Design the piston of a 32 mm double-acting air cylinder, 2,000 a year. It runs on unoiled air at up to 0.7 MPa, which makes 563 N forward and 508 N back.

Measured from the end face of its rod, forward positive:

- The rod is 9.94 in diameter and guided elsewhere, with an M5 thread in its end. The screw is 10 long with a head 8.5 x 5, on a sealing washer 9 x 1. It needs 7 mm of thread.
- The rear stop, a ring 12 to 18 in diameter, is at -5.7. Inside it the screw head has room back to -8.6.
- The front wall is at 8.6. The stroke of 5.1 ends on a soft ring, 17 x 1.5, round the rod.
- The seal is a 28 x 2 O-ring.
- A brittle ring magnet, 30 x 22 x 2, works the position switches. A rubber washer, 20 bore and 1 thick, must hold it without play.

The rod is guided elsewhere, so the piston needn't touch the bore. At 31.6 mm it has 0.2 mm a side, and only the seal rubs. It is turned from aluminium 6061-T6 and anodised, which keeps the moving mass low.

A pilot of 9.97, 2 deep, centres it on the rod; skirt, grooves and pilot are turned in one chucking to run true. A 2 mm web is clamped between rod and screw, which leaves the 7 mm of thread asked for. The screw head sits in an 11 mm counterbore.

The seal's groove is 28.5 in diameter and 2.6 wide. Ahead of it, a 21.9 hub carries the magnet. The washer's groove leaves 0.8 mm for 1 mm of rubber, so the magnet is pressed onto the skirt. A front seat 1 mm deep holds the soft ring, whose face then has 5.1 mm to travel.

The model, in build123d:

```python
"""Piston. Origin on the rear face."""

from build123d import *

EDGE = 0.3  # edge break and lead-in
PLAY = 0.06
BORE_D = 32  # the cylinder's bore
ROD_D = 10
PISTON_D, PISTON_L, LAND = BORE_D - 0.4, 8.7, 1.2  # the rod carries it, and only its seal touches the bore
PISTON_GROOVE_D = 28.5
PISTON_GROOVE_W = 2.6
MAGNET_BORE = 22
MAGNET_T = 2
HUB_D = MAGNET_BORE - 0.1
KEEPER_BORE = 20
KEEPER_T = 1
KEEPER_GROOVE_W = 1.1
KEEPER_SQUEEZE = 0.2
BUMPER_SEAT_D = 17.5
BUMPER_SEAT = 1
PILOT_D, PILOT_DEPTH, WEB, HEAD_BORE_D, BOLT_HOLE_D = ROD_D - PLAY / 2, 2, 2, 11, 5.5
SKIRT_L = 2 * LAND + PISTON_GROOVE_W
KEEPER_GROOVE_Z = SKIRT_L + MAGNET_T + KEEPER_T - KEEPER_SQUEEZE - KEEPER_GROOVE_W
PILOT_FLOOR = PISTON_L - BUMPER_SEAT - PILOT_DEPTH
HEAD_BORE_DEPTH = PILOT_FLOOR - WEB


def turned(profile):
    """A solid of revolution about Z from (radius, z) corners."""
    with BuildPart(mode=Mode.PRIVATE) as solid:
        with BuildSketch(Plane.XZ) as section:
            Polygon(*profile, align=None)
        revolve(section.sketch, Axis.Z)
    return solid.part


r, hub, pilot, seat = PISTON_D / 2, HUB_D / 2, PILOT_D / 2, PISTON_L - BUMPER_SEAT
with BuildPart() as piston:
    add(turned([
        (HEAD_BORE_D / 2 + EDGE, 0), (r - EDGE, 0), (r, EDGE), (r, SKIRT_L - EDGE), (r - EDGE, SKIRT_L), (hub, SKIRT_L),
        (hub, PISTON_L - EDGE), (hub - EDGE, PISTON_L), (BUMPER_SEAT_D / 2 + EDGE, PISTON_L), (BUMPER_SEAT_D / 2, PISTON_L - EDGE),
        (BUMPER_SEAT_D / 2, seat), (pilot + EDGE, seat), (pilot, seat - EDGE), (pilot, PILOT_FLOOR), (BOLT_HOLE_D / 2, PILOT_FLOOR),
        (BOLT_HOLE_D / 2, HEAD_BORE_DEPTH), (HEAD_BORE_D / 2, HEAD_BORE_DEPTH), (HEAD_BORE_D / 2, EDGE)]))
    # Grooves for the seal and the magnet washer
    for root, z, width in ((PISTON_GROOVE_D, LAND, PISTON_GROOVE_W), (KEEPER_BORE, KEEPER_GROOVE_Z, KEEPER_GROOVE_W)):
        add(turned([(root / 2, z), (BORE_D, z), (BORE_D, z + width), (root / 2, z + width)]), mode=Mode.SUBTRACT)

result = piston.part
```
